A load carrier's mast has a backrest that the operator pulls up by hand behind tall loads. This part joins the tops of its two rods. Datum: the machine's middle and the top of the mast's head plate, with the backrest pushed in.
- The rods are 20 mm in diameter, with axes at ±154.5 mm and tops 64 mm up.
- Each has M5 threads in its rear side, 16 and 42 mm up, and one in its top. A small 3 mm lug, fixed to this part, lies on each rod's top.
- Pushed in, the backrest must come to rest on the head plate through this part.
- It should stand a 300 N push at its middle, from the front or the back.
- It is lifted by hand, and is in full view.
- Quantity: 200 a year.

It gets lifted by hand every time, so I choose aluminium: 5052 sheet, 6 mm thick, laser-cut to a flat bar that lies against the rods' rear sides.

A 300 N push at the middle of the 309 mm span makes 23 N m. The bar is 68 mm high there, so the stress is about 57 MPa, well under what the sheet yields at. In 3 mm it would be four times that.

The lower edge starts at the head plate, and lands on it at the middle and at both ends as the stop. The top edge runs straight across at 68 mm, 1 mm above the lugs, which gives each lug an edge to be welded to. Two 5.5 mm holes at each end take the M5 screws, 26 mm apart, so that the bar holds the rods square.

A straight lower edge would give the hands no hold: it would lie on the head plate all along, and crush fingers that are under it when the backrest comes down. So the lower edge has two recesses 31 mm high, from 45 to 130 mm at each side of the middle. The heads of the guide bars' screws stand 5.5 mm up from the head plate, just in front of the recesses. That leaves the fingers 25.5 mm, where recesses of 25 mm would leave them 19.5 mm. Above the recesses the bar is 37 mm high. The push makes 16.4 N m at their inner ends, and so at most 74 MPa.

Between the recesses the bar stays closed, as the carriage's column runs 2 mm in front of it there. At the middle and the ends the edge still lands, and can still catch fingers, so the hands belong in the recesses.

CAD program (OpenSCAD, mm):

```openscad
// Crest. x runs from the machine's middle and y runs up, with the head plate's top at y = 922. The face at z = 6 lies against the rods.

$fn = 96;

SIDES = [-1, 1];  // left, right
SHEET = 3;
PLATE = 6;
CLEARANCE = 5.5;  // M5
WELDED_PLAY = 0.5;  // at each side of a welded frame that turns in another
TRACK_X = 215;
BEAM_W = 80;
KNEE_X = TRACK_X - BEAM_W / 2 - PLATE;  // inner face of the chassis' plate beside the mast
HINGE_COLLAR_T = 1.5;
FRAME_X = KNEE_X - HINGE_COLLAR_T - WELDED_PLAY;
HEAD_Z = 916;
POST_W = 25;
POST_X = FRAME_X - POST_W / 2;
BACKREST_Z = [430, 986];
CREST_SCREWS_Z = [938, 964];
HOLD_X = [45, 130];  // recesses for the hands; screw heads 5.5 high stand in front of them
HOLD_H = 31;

low = HEAD_Z + PLATE;
top = BACKREST_Z[1] + SHEET + 1;
eps = 0.01;

function unit(v) = v / norm(v);

// The points of an arc of radius r that rounds the corner at here, between its neighbours.
function rounded(before, here, after, r) =
    let (
        back = unit(before - here),
        on = unit(after - here),
        half = acos(back * on) / 2,
        centre = here + unit(back + on) * r / sin(half),
        start = here + back * r / tan(half) - centre,
        from = atan2(start.y, start.x),
        sweep = sign(cross(on, back)) * (180 - 2 * half),
        steps = ceil($fn * abs(sweep) / 360)
    )
    [for (i = [0:steps]) centre + r * [cos(from + sweep * i / steps), sin(from + sweep * i / steps)]];

// The corners of an outline that is symmetric about x = 0, from those of its right half.
function mirrored(half) =
    concat(half, [for (i = [len(half) - 1:-1:0]) [-half[i].x, half[i].y, half[i].z]]);

// A face through corners [x, y, radius].
module outline(corners) {
    n = len(corners);
    xy = [for (c = corners) [c.x, c.y]];
    polygon([for (i = [0:n - 1]) each rounded(xy[(i + n - 1) % n], xy[i], xy[(i + 1) % n], corners[i].z)]);
}

difference() {
    linear_extrude(PLATE)
        outline(mirrored([
            [HOLD_X[0], low, 3],
            [HOLD_X[0], low + HOLD_H, 8],
            [HOLD_X[1], low + HOLD_H, 8],
            [HOLD_X[1], low, 3],
            [POST_X + 17, low, 2],
            [POST_X + 17, top, 6]
        ]));
    for (s = SIDES, z = CREST_SCREWS_Z)
        translate([s * POST_X, z, -eps])
            cylinder(d = CLEARANCE, h = PLATE + 2 * eps);
}
```
